The tool flange of a robot turns in a crossed roller bearing at the front of the wrist. Design the ring that holds the bearing's outer ring in and keeps its grease from the workpiece.

Datum: the front face of the bearing, 70 × 100 × 13.
- The wrist casting's face lies 0.1 mm behind the datum, with six M4 threads, 9.5 mm deep, on a 109 mm circle. The casting is 118 mm across.
- The outer ring's face begins at 90.4 mm diameter.
- The flange turns in the middle: 78 mm across up to 3 mm, then ground to 70 mm.
- Tools begin 23 mm out and may be wider than the wrist.
- Tilting moment up to 137 N m. Spatter outside.

Yearly need: 1,500.

Two jobs sit one behind the other: clamp, then seal. At the back a bore of 91 mm lets the ring press on the bearing's outer ring only, and gives the 78 mm collar room to turn. The bearing stands 0.1 mm proud, so the screws load it and not the casting. That leaves a gap of 0.1 mm all round between ring and casting, by which grease that creeps past the outer ring would get out. So liquid sealant fills it: at assembly the casting's face is coated a little thicker than the gap, right round each screw hole, and the screws squeeze out the rest. The bearing's face is kept clean, so that the ring still seats on metal.

A lip of 76 mm bore, 2 mm thick, follows 1 mm in front of the collar. It is the shoulder for a 70 × 85 × 8 seal, pressed in from the front. That makes the ring 14 mm thick, and leaves 9 mm to the nearest tool.

If the six screws took the whole tilting moment, the worst would carry 4 × 137 / (6 × 0.109) = 840 N, which is little for an M4. Their heads are sunk 6 mm, below the face, with 8 mm of metal beneath.

With such loads 6061-T6 is enough. It is turned from hollow bar, drilled and painted.

CAD program (CadQuery, mm):

```python
"""Twist retainer. z points out toward the tool and counts from the axis on which the wrist bends; the datum, the bearing's front face, is at WRIST_FRONT = 74.05."""

import math
import cadquery as cq

CLEAR = {3: 3.4, 4: 4.5, 5: 5.5, 6: 6.6, 8: 9, 10: 11, 12: 13.5, 16: 18}  # ISO 273 medium, but 0.5 wider for M16
LEAD_IN = 0.5
HYPOID_OFFSET = 18
TWIST_RING_BACK = 22
WHEEL_TEETH = 54  # module 1
TWIST_PINION_TEETH = 32
TWIST_CROSS = math.sqrt(((WHEEL_TEETH + TWIST_PINION_TEETH) / 2) ** 2 - HYPOID_OFFSET**2)
TWIST_BEARING = TWIST_CROSS + TWIST_RING_BACK
WRIST_FRONT = TWIST_BEARING + 13
WRIST_MOUTH_R = 59

# The casting's face lies 0.1 mm behind the ring's back; liquid sealant fills that gap at assembly
outer_r = (2 * WRIST_MOUTH_R + 1) / 2
section = [  # (radius, z), with a lead-in on each edge that stands out
    (outer_r - LEAD_IN, WRIST_FRONT),
    (outer_r, WRIST_FRONT + LEAD_IN),
    (outer_r, 88 - LEAD_IN),
    (outer_r - LEAD_IN, 88),
    (85 / 2 + LEAD_IN, 88),
    (85 / 2, 88 - LEAD_IN),
    (85 / 2, 80),
    (76 / 2 + LEAD_IN, 80),
    (76 / 2, 80 - LEAD_IN),
    (76 / 2, 78 + LEAD_IN),
    (76 / 2 + LEAD_IN, 78),
    (91 / 2, 78),
    (91 / 2, WRIST_FRONT + LEAD_IN),
    (91 / 2 + LEAD_IN, WRIST_FRONT),
]

retainer = (
    cq.Workplane("XZ")
    .polyline(section)
    .close()
    .revolve(360, (0, 0), (0, 1))
)

# screws
result = (
    retainer.faces(">Z")
    .workplane(origin=(0, 0, 88))
    .polarArray(109 / 2, 0, 360, 6)
    .cboreHole(CLEAR[4], 7.5, 88 - WRIST_FRONT - 8)
)
```
